Gloved, wet hands open and shut this cap on the filler of a drone's spray tank. The neck has an outside thread of 176 mm with 4 mm pitch, from 3 to 32 mm below its rim, and a 3 mm gasket of 177 mm outside diameter stays in the cap and is squeezed to 2.5 mm on the rim. As the two pumps draw up to 10 L/min together, air has to come in through a bought umbrella valve, 20 mm across with a 4 mm stem, that keeps liquid from splashing out; the cap meets crop chemicals, and 150 are needed a year.

Polypropylene resists the chemicals and, being a different plastic from many necks, is less likely to bind in the thread. At 150 a year it is turned, and the grip is milled.

The cap is 192 mm across and 35 mm high. Above the thread a relief 177 mm across and 12 mm deep holds the gasket. The thread below is 18 mm long, 4.5 turns, and all of it lies on the neck's thread when the cap is shut.

Twelve shallow flutes, 3.5 mm deep, give a wet glove a hold and leave 4.5 mm of wall outside the thread.

The valve's stem sits in a 4 mm hole in the middle of the 4 mm top. Four 2.5 mm vents round it are covered by the valve from inside. They have 19.6 mm2 in all, so 10 L/min of air passes at about 8.5 m/s, with little pressure loss.

The model, in build123d:

```python
"""Filler cap. Its origin is on the face that presses the gasket."""

import math
from build123d import *

DIAGONALS = (45, 135, 225, 315)
NECK_D = 176
CAP_D = 192
CAP_H = 35
CAP_TOP = 4
CAP_RELIEF = (177, 12)
FLUTES, FLUTE_D, FLUTE_DEPTH = 12, 120, 3.5
VALVE_STEM = 4
VENT_R = 6
VENT_D = 2.5
DOWN = (0, 0, -1)


def polar(r, angle, z=0.0):
    return (r * math.cos(math.radians(angle)), r * math.sin(math.radians(angle)), z)


def plain(at, along, d, depth, **more):
    return {"at": tuple(at), "along": tuple(along), "d": d, "depth": depth, **more}


def drill(holes):
    """Takes a list of holes out of the part being built."""
    tools = []
    for hole in holes:
        mouth = Plane(hole["at"], z_dir=hole["along"])
        size = hole.get("ream", hole["d"])
        tool = Solid.make_cylinder(size / 2, hole["depth"], mouth)
        if "tap" in hole:
            tool += Solid.make_cylinder(hole["tap"] / 2, hole["tap_depth"], mouth)
        if "point" in hole:
            tool += Solid.make_cone(size / 2, 0, size / 2 / math.tan(math.radians(hole["point"] / 2)), mouth.offset(hole["depth"]))
        if "countersink" in hole:
            tool += Solid.make_cone(hole["countersink"] / 2, size / 2, (hole["countersink"] - size) / 2, mouth)
        tools.append(tool)
    add(tools, mode=Mode.SUBTRACT)


def outline(points, plane=Plane.XY):
    return plane * Face(Wire.make_polygon(points))


def half_section(points):
    """A lathe section (radius, height) about Z."""
    return outline(points, Plane.XZ)


CAP_VENTS = [plain(polar(VENT_R, a, CAP_TOP), DOWN, VENT_D, CAP_TOP) for a in DIAGONALS]
FLUTE_R = CAP_D / 2 - FLUTE_DEPTH + FLUTE_D / 2


def cap_flutes():
    with BuildSketch() as flutes:
        with PolarLocations(FLUTE_R, FLUTES):
            Circle(FLUTE_D / 2)
    return flutes.sketch


r, thread, low, relief, relief_h = CAP_D / 2, NECK_D / 2, CAP_TOP - CAP_H, CAP_RELIEF[0] / 2, CAP_RELIEF[1]
with BuildPart() as cap:
    revolve(half_section([(VALVE_STEM / 2, 0), (relief, 0), (relief, -relief_h), (thread, -relief_h), (thread, low + 1), (thread + 1, low), (r - 1, low), (r, low + 1),
                          (r, CAP_TOP - 2), (r - 2, CAP_TOP), (VALVE_STEM / 2, CAP_TOP)]), Axis.Z)
    extrude(cap_flutes(), amount=CAP_H, both=True, mode=Mode.SUBTRACT)
    drill(CAP_VENTS)

result = cap.part
```
